Second reduction wheel of a palm-sized actuator's gearbox. It turns with a hardened steel pinion, and both run on a fixed pin.

- Driver: 8 teeth, module 0.3, 20 degrees, shift +0.4, each tooth 0.008 mm thin, axis 5.1 mm away. Reduction 3.25:1.
- Load at stall: 6 N at the teeth, 0.022 N m to the pinion, either way. About 2,100 rpm.
- Seat on the pinion: 8 teeth of the same form, turned down to 2.7 mm across for 1.0 mm, then a shoulder.
- From the seat's lower end, other wheels turn at -0.2 mm and +1.2 mm.
- A shaft of 2.8 mm stands 5.55 mm from the axis.
- Centre distances scatter by about 0.05 mm.
- Greased, in a closed case. 60,000 a year, assembled by hand.

The room between the neighbouring wheels allows a face of about 1 mm. With a form factor of 0.3, the tooth root then sees 6 / (1 x 0.3 x 0.3) = 67 MPa. That is about where acetal yields, so the wheel is metal. Brass carries it with ease and needs no hardening. It is turned, broached and hobbed.

It has 26 teeth, shifted by -0.4 to match the driver. At 8.1 mm over the tips it passes the shaft at 0.1 mm. Each tooth is 0.02 mm thin, for scatter in the centres.

The hole copies the pinion's shortened teeth. It is 0.02 mm tight on their tips, which centres and holds the wheel, while the flanks lie line to line and carry the torque. A round press fit would have to carry 0.022 N m by friction alone on a 1 mm length.

The part in CadQuery (millimetres):

```python
"""Thin wheel."""

import math
import cadquery as cq

MODULE = 0.3
PRESSURE, SHIFT = 20, 0.4  # pinions are shifted out and wheels in
BACKLASH = 0.008
WHEEL_BACKLASH = 0.02
PINION_Z = 8
WHEEL_Z = 26
LAST_PINION_Z = 10
WHEEL_D = 8.1
STUB_D, STUB_ROOT, LAST_STUB_D, LAST_STUB_ROOT = 2.7, 2.1, 3.3, 2.7  # shortened teeth carry the wheels
PRESS = 0.02
WHEEL_WIDE = 1


def polar(radius, angle):
    return radius * math.cos(angle), radius * math.sin(angle)


def gear_sketch(teeth, shift, tip_d, root_d=None, thin=BACKLASH):
    """Involute teeth, the first on +x."""
    pressure, pitch_r = math.radians(PRESSURE), MODULE * teeth / 2
    base_r, tip_r = pitch_r * math.cos(pressure), tip_d / 2
    root_r = root_d / 2 if root_d else pitch_r - MODULE * (1.25 - shift)
    start_r = max(base_r, root_r)
    thickness = MODULE * (math.pi / 2 + 2 * shift * math.tan(pressure)) - thin

    def half(radius):
        roll = math.acos(base_r / radius)
        return thickness / (2 * pitch_r) + math.tan(pressure) - pressure - math.tan(roll) + roll

    step = 2 * math.pi / teeth
    radii = [start_r + (tip_r - start_r) * (k / 4) ** 1.5 for k in range(5)]
    sketch = cq.Workplane("XY").moveTo(*polar(root_r, -half(start_r)))
    for k in range(teeth):
        middle = k * step
        rise = [polar(r, middle - half(r)) for r in radii]
        fall = [polar(r, middle + half(r)) for r in reversed(radii)]
        if start_r > root_r:
            sketch = sketch.lineTo(*rise[0])
        sketch = (
            sketch.threePointArc(rise[1], rise[2])
            .threePointArc(rise[3], rise[4])
            .threePointArc(polar(tip_r, middle), fall[0])
            .threePointArc(fall[1], fall[2])
            .threePointArc(fall[3], fall[4])
        )
        if start_r > root_r:
            sketch = sketch.lineTo(*polar(root_r, middle + half(start_r)))
        sketch = sketch.threePointArc(
            polar(root_r, middle + step / 2), polar(root_r, middle + step - half(start_r))
        )
    return sketch.close()


def stub_hole_sketch(last=False, tight=PRESS):
    """The hole of a wheel, tight on the tips of its pinion's shortened teeth; their flanks lie line to line and key it."""
    teeth, tip_d, root_d = (LAST_PINION_Z, LAST_STUB_D, LAST_STUB_ROOT) if last else (PINION_Z, STUB_D, STUB_ROOT)
    return gear_sketch(teeth, SHIFT, tip_d - tight, root_d)


wide = WHEEL_WIDE
last = False
tight = PRESS

wheel = gear_sketch(WHEEL_Z, -SHIFT, WHEEL_D, thin=WHEEL_BACKLASH).extrude(wide)
result = wheel.cut(stub_hole_sketch(last, tight).extrude(wide))
```
